Needed: the moving board of a fireplace bellows, 30,000 a year, worked by a handle at its rear. With x = 0 at the hinge line and z = 0 under the fixed lower board, that board's top is at z = 12 and the two inner faces must lie 2.2 mm apart at the hinge, diverging by 1°. The outline follows the lower board: half-width 31.9 mm at x = 0, flanks at 34°, a 60 mm belly radius centred at x = 86 and 17.5 mm off the middle, shoulders at 46°, then an 80 mm hollow into a 42 mm handle ending round at x = 273. A fixed block ends at x = -1; its top, at z = 25.2 if extended to x = 0, rises rearward at 6.5°, and a flexible strip must lie flat across both. The board swings up 27° about that strip. The strip is glued to its top, and a leather gusset to its edges and across its inner face at the handle's root, all on bare wood. Upholstery nails with 11 mm heads and 10 mm shanks enter its top and edges, and a hand may put 100 N on the handle's end.

The nails and the hand load settle the thickness. A 12 mm plywood board takes an 11 mm head on its edge and keeps a 10 mm shank inside. At 100 N on the tip, the neck reaches 100 x 93 / (47 x 12² / 6) = 8 MPa, which is low for plywood.

The board is routed to the given outline, with its edges rounded 1 mm. It starts square at x = 1, which leaves a 2 mm gap to the block. Because the strip lies on top, the gap opens downward as the board rises and the wood does not bind.

At 12 mm thick the top would stand about 1 mm above the block's slope at the hinge. A shallow bevel removes that step and runs out about 11 mm behind the hinge, so the strip lies flat on both pieces. The rest of the board stays plain, and stain and lacquer finish it outside the glue areas.

The part in OpenSCAD (millimetres):

```openscad
// Upper paddle, drawn flat with z = 0 at its inner face.
//
// In place, that face is 14.2 mm above the lower board's underside at x = 0 and rises 1° toward the handle.

$fn = 180;

PLY = 12;  // plywood
EASE = 1;  // the radius of its edges
EASE_STEP = 15;  // degrees per facet of the rounded edges
HANDLE_END = 273;
HANDLE_W = 42;
BELLY_X = 86;
BELLY_W = 155;
BELLY_R = 60;
FLANK = 34;  // angles of the outline before and behind the belly
SHOULDER = 46;
NECK_R = 80;
CLOSED_GAP = 2.2;  // the gusset's gathers, six layers deep, keep the handles apart
REST_ANGLE = 1;
HINGE_GAP = 2;
KNEE_X = -18;  // where the fixed block's 6.5° slope starts
TAPER_END = 10;  // half the length of the bevel's cutter
RAKE = 6.5;
STEEL = 0.5;
TIP_X = -117;
TIP_H = 7.5;
NOZZLE_Z = 14;
RISE = 3.5;  // taper of the nozzle on the fixed block, which sets the height of the block's top
GLUE = 0.2;
TOP = 2 * PLY + CLOSED_GAP;

function slope(angle) = tan(angle);

function nozzle_z(x, inset = 0) = NOZZLE_Z + TIP_H / 2 - inset + (x - TIP_X) * slope(RISE);

function flank_y(x) = BELLY_W / 2 - BELLY_R + BELLY_R / cos(FLANK) + (x - BELLY_X) * slope(FLANK);

function deck_z(x) = nozzle_z(KNEE_X, STEEL + GLUE) + (x - KNEE_X) * slope(RAKE);

// the rake runs out on the upper paddle
BEVEL = [for (x = [0, 2 * TAPER_END]) [x, deck_z(x) - TOP + PLY - x * slope(REST_ANGLE)]];

// A point on a circle, at an angle from +y towards +x.
function on_arc(center, radius, angle) = center + radius * [sin(angle), cos(angle)];

function arc(center, radius, start, end) =
    let (steps = ceil(abs(end - start) * $fn / 360))
    [for (i = [0 : steps]) on_arc(center, radius, start + (end - start) * i / steps)];

function mirrored(point) = [point[0], -point[1]];

// The pear shape of the paddles, from front to the round end of the handle, drawn in by inset.
function outline(front, inset = 0) =
    let (
        apex = BELLY_X + BELLY_R * sin((SHOULDER - FLANK) / 2) / cos((SHOULDER + FLANK) / 2),
        grip = HANDLE_W / 2,
        neck = apex + (flank_y(apex) - grip) / slope(SHOULDER),
        nose = [front + inset, flank_y(front + inset) - inset / cos(FLANK)],
        belly = [BELLY_X, BELLY_W / 2 - BELLY_R],
        hollow = [neck + NECK_R * slope(SHOULDER / 2), grip + NECK_R],
        side = concat(
            [nose],
            arc(belly, BELLY_R - inset, -FLANK, SHOULDER),
            arc(hollow, -NECK_R - inset, SHOULDER, 0)
        )
    )
    concat(
        side,
        arc([HANDLE_END - grip, 0], grip - inset, 0, 180),
        [for (i = [len(side) - 1 : -1 : 0]) mirrored(side[i])]
    );

// The outline in plywood, with its upper and lower edges rounded.
module paddle(front) {
    // [inset, z] of each layer, from the inner face up
    layers = concat(
        [for (a = [0 : EASE_STEP : 90]) [EASE * (1 - sin(a)), EASE * (1 - cos(a))]],
        [for (a = [90 : EASE_STEP : 180]) [EASE * (1 - sin(a)), PLY - EASE - EASE * cos(a)]]
    );
    rings = [for (layer = layers) outline(front, layer[0])];
    n = len(rings[0]);
    last = len(layers) - 1;

    points = [for (k = [0 : last]) for (p = rings[k]) [p[0], p[1], layers[k][1]]];
    sides = [
        for (k = [0 : last - 1]) for (i = [0 : n - 1])
            let (
                a = k * n + i,
                b = k * n + (i + 1) % n
            )
            each [[b, b + n, a + n], [b, a + n, a]]
    ];
    inner_face = [for (i = [n - 1 : -1 : 0]) i];
    outer_face = [for (i = [0 : n - 1]) last * n + i];

    polyhedron(points, concat([inner_face, outer_face], sides), convexity = 4);
}

module bevel() {
    rotate([90, 0, 0])
        linear_extrude(2 * BELLY_W, center = true)
            polygon(concat(BEVEL, [[0, TOP]]));
}

difference() {
    paddle(HINGE_GAP / 2);
    bevel();
}
```
